The tilting camera head of a small quadcopter is a cup that is open in front. This part closes it and holds the camera.

Datum: the middle of the head on its tilt axis; y rearward, z up.

- The cup's rim is at y = -8.6. Outside it spans x = ±11.2 and z = -6.7 to 9.4 there, with the lower corner at -x cut off by 3.5 mm in x and 2.8 mm in z. Its wall is 1.0 mm at the rim.
- The camera module has a 6.4 mm square holder, whose front lies at y = -8.6, and a barrel 5.0 mm across and 1.1 mm long at x = -5.3, z = 0.3.
- The cup's wall at -x has a slot from the rim to the axis, 1.9 mm high at the rim and 1.7 mm at the axis, through which the camera's lead is laid. It must be closed again, with room left for the lead at the axis.
- The lens should not be the first thing to touch a table.
- 100,000 a year are needed.

The brief asks for a lid that also sets the camera's position. I mould it in ABS, so that it can be cemented to an ABS cup, and part it at the rim.

The plate is 1.2 mm thick, flush with the cup's rim, and narrows by 3° to the front. A lip 1.0 mm wide and 1.2 mm deep enters the cup and centres the plate.

The barrel sits in a 5.1 mm hole, and the holder stops against the plate's back. The barrel's end then lies 0.1 mm behind the plate's outer rim, so a flat surface meets the rim first. Two panels are sunk 0.2 mm into the front.

The barrel is round, and alone it would let the holder roll about 12° either way before its corners meet the lip. So the plate's back has a rib over the holder, 6 mm long, 0.7 mm thick and 1 mm high, with its underside at z = 3.55. That is 0.05 mm above the holder; with the barrel's own play of 0.05 mm, the rib keeps the roll under 2°. The holder is then glued to the plate, as nothing else keeps it from backing out.

A tongue, 1.2 mm thick and 1.7 mm high, runs back from the plate into the lead's slot. It stops 2.3 mm before the tilt axis and leaves the end of the slot for the lead. The lead is laid in from the front first, so its plug never has to pass through a hole.

The model, in build123d:

```python
"""Camera face. Closes the housing and holds the camera module's barrel."""

import math
from build123d import *

WALL = 1.2
PIN_DRAFT = 0.6
HEAD_HALF = 11.3
HEAD_TOP = 9.5
HEAD_BOTTOM = -6.8
HEAD_FRONT = -8.6
HEAD_CUT = 3.6
LENS_X, LENS_Z, LENS_D = -5.3, 0.3, 5.0
HOLDER, HOLDER_PLAY = 6.4, 0.05  # the camera's square holder, and the gap under its rib
HOLDER_RIB_L, HOLDER_RIB_T, HOLDER_RIB_H = 6.0, 0.7, 1.0
FACE_PANELS = [[(-7.2, 4.9), (10.2, 4.9), (10.2, 8.4), (-6.2, 8.4)], [(-6.9, -5.7), (10.2, -5.7), (10.2, 4.0), (-7.6, 4.0), (-9.3, -2.8)]]
TRUNNION_D = 4.6
HEAD_SLOT = 1.7
CUT = Mode.SUBTRACT


def slope(angle):
    return math.tan(math.radians(angle))


def outline(points, radius=0.0):
    """A flat polygon, its corners rounded."""
    face = Face(Wire.make_polygon(points))
    face = face.fillet_2d(radius, face.vertices()) if radius else face
    return face if face.normal_at().Z > 0 else -face


def oblong(x0, x1, y0, y1, radius=0.0):
    return outline([(x0, y0), (x1, y0), (x1, y1), (x0, y1)], radius)


def prism(face, z0, z1, draft=0.0, plane=Plane.XY):
    """The face as it is at z0, drawn to z1; it narrows by the draft on the way."""
    way = plane.z_dir * math.copysign(1, z1 - z0)
    solid = Solid.extrude(plane.offset(z0) * face, way * abs(z1 - z0))
    walls = [f for f in solid.faces() if abs(f.normal_at().dot(way)) < 0.5]
    return solid.draft(walls, Plane(plane.offset(z0).origin, z_dir=way), draft) if draft else solid


def pins(spots, d, z0, z1, draft=PIN_DRAFT, plane=Plane.XY):
    """Bosses or core pins, d across at z0, which narrow toward z1."""
    length, way = abs(z1 - z0), plane.z_dir * math.copysign(1, z1 - z0)
    feet = [Plane(plane.from_local_coords((x, y, z0)), z_dir=way) for x, y in spots]
    return [
        Solid.make_cone(d / 2, d / 2 - length * slope(draft), length, foot) if draft else Solid.make_cylinder(d / 2, length, foot)
        for foot in feet
    ]


FRONT = Plane(origin=(0, 0, 0), x_dir=(1, 0, 0), z_dir=(0, -1, 0))


def along_y(face, y0, y1, draft=0.0):
    return prism(face, -y0, -y1, draft, FRONT)


def pins_y(spots, d, y0, y1, draft=PIN_DRAFT):
    return pins(spots, d, -y0, -y1, draft, FRONT)


def head_plan(inset, top=HEAD_TOP, bottom=HEAD_BOTTOM):
    half, top, bottom = HEAD_HALF - inset, top - inset, bottom + inset
    cut = HEAD_CUT * (top - bottom) / (HEAD_TOP - HEAD_BOTTOM)
    return outline([(half, bottom), (half, top), (-half, top), (-half, bottom + cut * 0.8), (-half + cut, bottom)], min(2.0 - inset * 0.8, cut * 0.8))


with BuildPart() as face:
    add(along_y(head_plan(0.1), HEAD_FRONT, HEAD_FRONT - WALL, 3))
    add(along_y(head_plan(WALL), HEAD_FRONT, HEAD_FRONT + WALL))
    add(along_y(head_plan(WALL + 1.0), HEAD_FRONT + WALL, HEAD_FRONT), mode=CUT)
    # A rib over the camera's holder keeps it square
    x, z = LENS_X - HOLDER_RIB_L / 2, LENS_Z + HOLDER / 2 + HOLDER_PLAY
    add(along_y(oblong(x, x + HOLDER_RIB_L, z, z + HOLDER_RIB_T), HEAD_FRONT, HEAD_FRONT + HOLDER_RIB_H, PIN_DRAFT))
    # A tongue closes the lead's slot
    add(along_y(oblong(0.2 - HEAD_HALF, WALL + 0.2 - HEAD_HALF, -HEAD_SLOT / 2, HEAD_SLOT / 2), HEAD_FRONT, -TRUNNION_D / 2, PIN_DRAFT))
    add([along_y(outline(panel, 0.8), HEAD_FRONT - WALL, HEAD_FRONT - WALL + 0.2) for panel in FACE_PANELS], mode=CUT)
    add(pins_y([(LENS_X, LENS_Z)], LENS_D + 0.1, HEAD_FRONT + 1, HEAD_FRONT - 2, 0), mode=CUT)

result = face.part
```
